A servo senses its angle with a potentiometer whose shaft must follow the output gear without any lost motion, and this small piece joins the two. Taking the plane where the shaft enters as zero, the shaft is 2.5 mm across with two flats 1.6 mm apart and reaches 1.8 mm up; the gear's socket round it is 4.4 by 3.2 mm with 1 mm corners, has its roof at 2 mm, and is lengthened to 5.4 mm over the lowest millimetre. Only the potentiometer's friction loads it, over 82 degrees each way, in grease and at up to 85 °C; 5,000 a year are fitted by pushing gear and shaft together.

Lost motion is the whole problem. With a plain fit and 0.1 mm free on each side, flats 1.6 mm apart could turn about 6 degrees each way before they drove anything.

So the body is left free, 4.2 by 3.0 mm outside with a slot 1.8 mm wide, and small ribs do the gripping. Four ribs outside span 3.4 mm in a 3.2 mm socket. Four inside leave 1.4 mm for the 1.6 mm flats. Each is crushed by 0.1 mm, which takes up the moulding's own variation as well.

Acetal suits ribs that must yield and stay tight, and it tolerates grease. The piece is injection-moulded. The outer ribs taper at the top, where they enter the socket, and the inner ones below, where the shaft comes in; slot and outside edge have 0.2 mm lead-ins. A gate mark on the end has room in the longer mouth of the socket.

The part in OpenSCAD (millimetres):

```openscad
// Coupler. Crush ribs grip the socket and the flats of the potentiometer's shaft without backlash; the shaft enters at z = 0.

$fn = 96;
eps = 0.01;

lead_in = 0.2;
socket = [4.4, 3.2];
socket_r = 1;
coupler_height = 2;
coupler_free = 0.1;  // clear on each side, but for its ribs
rib_d = 0.6;
rib_crush = 0.1;
socket_rib_pitch = 1.8;
shaft_rib_pitch = 1;
pot_shaft_d = 2.5;
pot_flats = 1.6;

module rib() {
    height = coupler_height - lead_in;
    bevel = 0.4 * rib_d;
    cylinder(d = rib_d, h = height - bevel);
    translate([0, 0, height - bevel])
        cylinder(r1 = rib_d / 2, r2 = rib_d / 2 - bevel, h = bevel);
}

// Four children, centred on the origin
module grid(pitch_x, pitch_y) {
    for (x = [-1, 1], y = [-1, 1])
        translate([x * pitch_x / 2, y * pitch_y / 2, 0])
            children();
}

// Rounded block, chamfered around its top
module body() {
    hull()
        grid(socket[0] - 2 * coupler_free - 2 * socket_r,
             socket[1] - 2 * coupler_free - 2 * socket_r) {
            union() {
                cylinder(r = socket_r, h = coupler_height - lead_in);
                cylinder(r = socket_r - lead_in, h = coupler_height);
            }
        }
}

// Hole for the flatted shaft, widened at its entry
module shaft_hole() {
    r = pot_shaft_d / 2 + coupler_free;
    flat = pot_flats / 2 + coupler_free;
    entry = lead_in + eps;
    intersection() {
        translate([0, 0, -eps]) {
            cylinder(r = r, h = coupler_height + 2 * eps);
            cylinder(r1 = r + entry, r2 = r, h = entry);
        }
        rotate([90, 0, 90])
            linear_extrude(2 * pot_shaft_d, center = true)
                polygon([
                    [-flat - entry, -eps],
                    [flat + entry, -eps],
                    [flat, lead_in],
                    [flat, coupler_height + eps],
                    [-flat, coupler_height + eps],
                    [-flat, lead_in]
                ]);
    }
}

module coupler() {
    difference() {
        body();
        shaft_hole();
    }
    grid(socket_rib_pitch, socket[1] + 2 * rib_crush - rib_d)
        rib();
    translate([0, 0, coupler_height])
        grid(shaft_rib_pitch, pot_flats - 2 * rib_crush + rib_d)
            rotate([180, 0, 0])
                rib();
}

coupler();
```
